The fan wheel of a blower that draws air from both sides and must deliver at least 650 m³/h. Datum: its axis and middle.

- Inside it is a steel ring, 94 mm across and knurled outside, from z = -18 to 12, that will be pressed on a hot motor rotor of 92 mm. Wheel and ring must never part or slip under 0.5 Nm.
- The rotor has a shoulder at z = -20 to stop against.
- Air comes in through fixed mouths of 118 mm bore that end at z = ±71, with lips 121.6 mm across.
- The nearest housing wall is 80.3 mm from the axis.
- Speed: about 1,600 rpm in free air, up to nearly 3,600 rpm with the duct shut on 60 Hz. It turns anticlockwise, seen from +z.
- No marked blade tone; light, and easy to balance.
- Greasy air to 45 °C, wiped with detergent.
- 100,000 a year.

At these low speeds, many short forward-curved blades move the most air for the diameter. I mould the wheel in a flame-retardant PP with 30% glass, directly round the steel ring. The hub covers the ring with 2 mm and laps both its ends, so it can't slide off. The plastic also fills the ring's knurl, which the program leaves out, so the wheel can't turn on the ring even when heat loosens its grip.

A 2.4 mm disc carries 60 blades on each side. Tips lie at 146 mm, just over 7 mm from the housing. The rows are half a pitch apart, so their pulses don't coincide.

Each mould half draws one row along the axis. The blades therefore taper from 2.05 mm at the disc to 0.84 mm at the free end, and their inner edges flare into the disc for strength. The ring that binds each row's ends lies outside the tips, where it doesn't block the draw. Slides close the space between the rings. These are 151 mm across and clear the wall by 4.7 mm.

The wheel ends at z = ±68, 3 mm from the mouths.

CAD program (FreeCAD, mm):

```python
"""Wheel. Two rows of forward-curved blades on a centre disc, each bound by an end ring."""

import FreeCAD as App
import Part
from FreeCAD import Vector
from math import cos, radians, sin, tan

WHEEL_R, BLADE_R, WHEEL_END, BLADES = 73, 61.5, 68, 60  # tips, leading edges, half width, blades in a row
BLADE_ROOT, BLADE_DRAFT = 2.05, 0.52
TIP_ANGLE, TIP_LENGTH, CAMBER_R, CAMBER_ANGLE = 50, 2.5, 10, 85
DISC, END_RING, HUB = 2.4, 2.6, (-20, 14)
HUB_RING, HUB_RING_R, HUB_LIP_R = (HUB[0] + 2, HUB[1] - 2), 47, (46.2, 45.7)  # steel ring in the hub, which stays tight on the hot rotor
SKIN = 2

O, Z = Vector(0, 0, 0), Vector(0, 0, 1)


def polar(radius, angle, z):
    return Vector(radius * cos(radians(angle)), radius * sin(radians(angle)), z)


def turned(*points):
    """A section of (r, z) points, revolved about z."""
    outline = [Vector(r, 0, z) for r, z in points]
    return Part.Face(Part.makePolygon(outline + outline[:1])).revolve(O, Z, 360)


def both_rows(shape):
    """The second row of blades stands half a pitch on from the first."""
    return [shape, shape.mirror(O, Z).rotated(O, Z, 180 / BLADES)]


def within_tips():
    """The prism on whose flats one row's blade tips lie."""
    corner_r = (WHEEL_R - 0.2) / cos(radians(180 / BLADES))
    corners = [polar(corner_r, (2 * i + 1) * 180 / BLADES, 0) for i in range(BLADES)]
    return Part.Face(Part.makePolygon(corners + corners[:1])).extrude(Vector(0, 0, WHEEL_END + 1))


def leading_edge():
    """The space that a blade may fill, from its leading edge outwards."""
    edge = [Vector(r, 0, z) for r, z in ((BLADE_R - 4, 0), (WHEEL_R + 1, 0), (WHEEL_R + 1, WHEEL_END),
                                         (BLADE_R, WHEEL_END), (BLADE_R - 0.8, 22))]
    start, end = edge[-1], edge[0]
    # The arc runs on tangent to the edge above it
    normal = (start - edge[-2]).normalize().cross(Vector(0, 1, 0))
    chord = end - start
    radius = chord.dot(chord) / (2 * chord.dot(normal))
    centre = start + normal * radius
    middle = centre + ((start + end) * 0.5 - centre).normalize() * abs(radius)
    flare = Part.Arc(start, middle, end).toShape()
    profile = Part.Face(Part.Wire(Part.makePolygon(edge).Edges + [flare]))
    return profile.rotated(O, Z, -30).revolve(O, Z, 60)


# The blade's drafted cross-section, where the straight tip meets the camber
way = polar(1, TIP_ANGLE, 0)
across = polar(1, TIP_ANGLE + 90, 0)
root = Vector(WHEEL_R, 0, DISC / 2) - way * TIP_LENGTH
top = root + Vector(0, 0, WHEEL_END)
root_half = BLADE_ROOT / 2
top_half = root_half - WHEEL_END * tan(radians(BLADE_DRAFT))
section = Part.Face(Part.makePolygon([root - across * root_half, root + across * root_half,
                                      top + across * top_half, top - across * top_half,
                                      root - across * root_half]))

tip = section.extrude(way * (TIP_LENGTH + 2))
camber_centre = root + across * CAMBER_R
camber = section.revolve(camber_centre, Vector(0, 0, -1), CAMBER_ANGLE)
round_end = Part.makeCone(root_half, top_half, WHEEL_END, O, Z, 180)
round_end.Placement = App.Placement(camber_centre + polar(CAMBER_R, TIP_ANGLE - 90 - CAMBER_ANGLE, 0),
                                    App.Rotation(Z, TIP_ANGLE + 90 - CAMBER_ANGLE))
blade = tip.multiFuse([camber, round_end]).removeSplitter()
blade = blade.common(within_tips())
# The leading edge flares into the disc
blade = blade.common(leading_edge())

ring = turned((WHEEL_R - 1, WHEEL_END), (WHEEL_R + END_RING, WHEEL_END), (WHEEL_R + END_RING, WHEEL_END - END_RING),
              (WHEEL_R - 1, WHEEL_END - END_RING - 0.4))
ring = ring.cut(within_tips())

hub = HUB_RING_R + SKIN
wheel = turned((HUB_LIP_R[0], HUB[0]), (hub, HUB[0]), (hub + 0.3, -DISC / 2), (WHEEL_R, -DISC / 2), (WHEEL_R, DISC / 2),
               (hub + 0.3, DISC / 2), (hub, HUB[1]), (HUB_LIP_R[1], HUB[1]))
wheel = wheel.cut(Part.makeCylinder(HUB_RING_R, HUB_RING[1] - HUB_RING[0], Vector(0, 0, HUB_RING[0])))
hub_corners = [e for e in wheel.Edges
               if isinstance(e.Curve, Part.Circle) and abs(e.Curve.Radius - (hub + 0.3)) < 1e-4]
wheel = wheel.makeFillet(0.8, hub_corners)

blades = [row.rotated(O, Z, i * 360 / BLADES) for row in both_rows(blade) for i in range(BLADES)]
result = wheel.multiFuse(both_rows(ring) + blades).removeSplitter()
Part.show(result)
```
